This is the floor that carries the batteries of a delivery hexacopter, and the parcel latch hangs under it. Build quantity: 50 a year.

The datum is the middle of the top face, y fore and aft. Four posts with M4 threads hold it from above at (±85, ±81). It needs 3.4 mm holes for:
- battery racks, (±45, ±81)
- latch, (±10, ±114) and (-22, ±82)
- cover, (±88, ±115)
- power sockets, (-48, ±97) and (-36, ±97)

A circuit board hangs from standoffs in 4.2 mm holes at (33.5, ±30) and (76.5, ±30). A cable grommet needs an 18 mm hole at (21, 97) in 1.5 mm material.

Two packs, 1.48 kg each, slide in from -x and must stop with their ends at x = 90, on a soft mat. The cover's inside is 211 × 321 mm.

When the parachute opens, it pulls with 1430 N on 11.5 kg. Packs and parcel, with its box, are 5.46 kg of that and pull down with 680 N, once. A slight set is then acceptable.

The deck needs a flat floor, a stop for the packs and stiffness for little mass. Folded sheet gives all three. I choose 5052-H32 because it takes a 1.5 mm inside radius without cracking, where hard 7075 would not. The grommet sets the thickness at 1.5 mm.

The floor is 188 × 252 mm. Its front and rear edges turn up into 12 mm lips, which stiffen it across the span between the posts. On the +x side a tab, 144 mm wide and 23 mm high, stops the packs. Its inner face is at x = 92.5, which leaves room for a squeezed mat. Small reliefs beside the tab keep that bend from tearing.

Six rounded windows lighten the floor between the screw lines. All holes are cut with the outline, before bending.

The 680 N of a parachute opening may leave a set of 0.5 to 1 mm by estimate. I accept that rather than carry a thicker deck on every flight, and the deck is checked afterwards.

The part in CadQuery (millimetres):

```python
"""Battery deck. Origin in the middle of the floor's underside, 1.5 mm below the brief's datum; z points up."""

import math

import cadquery as cq

M3_CLEAR = 3.4
M4_CLEAR = 4.5
POST_X = 85
POST_Y = 81
POSTS = [(x, y) for x in (-POST_X, POST_X) for y in (-POST_Y, POST_Y)]
HOOD_TABS = [(x, y) for x in (-88, 88) for y in (-115, 115)]
DECK_T = 1.5
DECK_BEND = 1.5
DECK_X = 94
DECK_Y = 126
DECK_LIP = 12
DECK_STOP = (144, 23)
DECK_WINDOWS = [(x, y, w, 52) for x, w in ((-77, 18), (7, 38)) for y in (-42, 42)] + [(54, y, 40, 26) for y in (-100, 100)]
DECK_CABLE = (21, 97)
RACK_WINDOW, RACK_DIVIDER = (76.5, 60), 2
RACK_X = 45
RACK_POST = 7
RACK_SIDE = RACK_DIVIDER / 2 + RACK_WINDOW[0]
RACK_SCREW = RACK_SIDE + RACK_POST / 2
XT90_X = -60
XT90_Y = 97
HOLDER_SCREWS = (12, 24)
BAY_BOARD_AT = (55, 0)
BAY_BOARD_PITCH = (43, 60)
CLINCH_D = 4.2
FRAME_SCREWS = [(x, y) for x in (-10, 10) for y in (-114, 114)] + [(-22, -82), (-22, 82)]
GROMMET_HOLE = 18  # hole in the panel
BAY_BOARD_HOLES = [(BAY_BOARD_AT[0] + i * BAY_BOARD_PITCH[0] / 2, j * BAY_BOARD_PITCH[1] / 2) for i in (-1, 1) for j in (-1, 1)]


def grid(dx, dy):
    return [(i * dx / 2, j * dy / 2) for i in (-1, 1) for j in (-1, 1)]


def deck_cutouts():
    cuts = cq.Workplane("XY")
    for x, y, w, h in DECK_WINDOWS:
        window = cq.Workplane("XY").center(x, y).rect(w, h).extrude(DECK_T).edges("|Z").fillet(5)
        cuts = cuts.add(window)
    m3_holes = HOOD_TABS + FRAME_SCREWS + grid(2 * RACK_X, 2 * RACK_SCREW) + [(XT90_X + x, j * XT90_Y) for x in HOLDER_SCREWS for j in (-1, 1)]
    for points, diameter in (
        (BAY_BOARD_HOLES, CLINCH_D),
        (POSTS, M4_CLEAR),
        (m3_holes, M3_CLEAR),
        ([DECK_CABLE], GROMMET_HOLE),
    ):
        cuts = cuts.add(cq.Workplane("XY").pushPoints(points).circle(diameter / 2).extrude(DECK_T))
    return cq.Workplane(obj=cq.Compound.makeCompound([s for v in cuts.vals() for s in v.Solids()]))


def channel(plane, width, height, t, bend):
    """The section of a sheet with both edges bent up."""
    x, r = width / 2, bend + t
    return (
        plane.moveTo(-x, height)
        .lineTo(-x, r)
        .tangentArcPoint((r, -r))
        .lineTo(x - r, 0)
        .tangentArcPoint((r, r))
        .lineTo(x, height)
        .lineTo(x - t, height)
        .lineTo(x - t, r)
        .tangentArcPoint((-bend, -bend))
        .lineTo(r - x, t)
        .tangentArcPoint((-bend, bend))
        .lineTo(t - x, height)
        .close()
    )


corner = DECK_BEND + DECK_T

# end stop on the closed side only
stop = (
    channel(cq.Workplane("XZ"), 2 * DECK_X, DECK_STOP[1], DECK_T, DECK_BEND)
    .extrude(DECK_STOP[0] / 2, both=True)
    .intersect(cq.Workplane("XY").box(DECK_X, DECK_STOP[0], DECK_STOP[1], centered=(False, True, False)))
)
tray = channel(cq.Workplane("YZ", origin=(-DECK_X, 0, 0)), 2 * DECK_Y, DECK_LIP, DECK_T, DECK_BEND).extrude(2 * DECK_X)

# bend reliefs
reliefs = (
    cq.Workplane("XY")
    .pushPoints([(DECK_X - (corner + 1.5) / 2, j * (DECK_STOP[0] / 2 + 1)) for j in (-1, 1)])
    .rect(corner + 1.5, 2)
    .extrude(DECK_T)
)

# the outside of the stop's bend
bend_outside = (
    cq.Workplane("XZ")
    .moveTo(DECK_X - corner, 0)
    .lineTo(DECK_X, 0)
    .lineTo(DECK_X, corner)
    .threePointArc(
        (DECK_X - corner + corner * math.sqrt(0.5), corner - corner * math.sqrt(0.5)),
        (DECK_X - corner, 0),
    )
    .close()
    .extrude(DECK_STOP[0] / 2, both=True)
)

result = tray.union(stop).cut(reliefs).cut(bend_outside).cut(deck_cutouts())
```
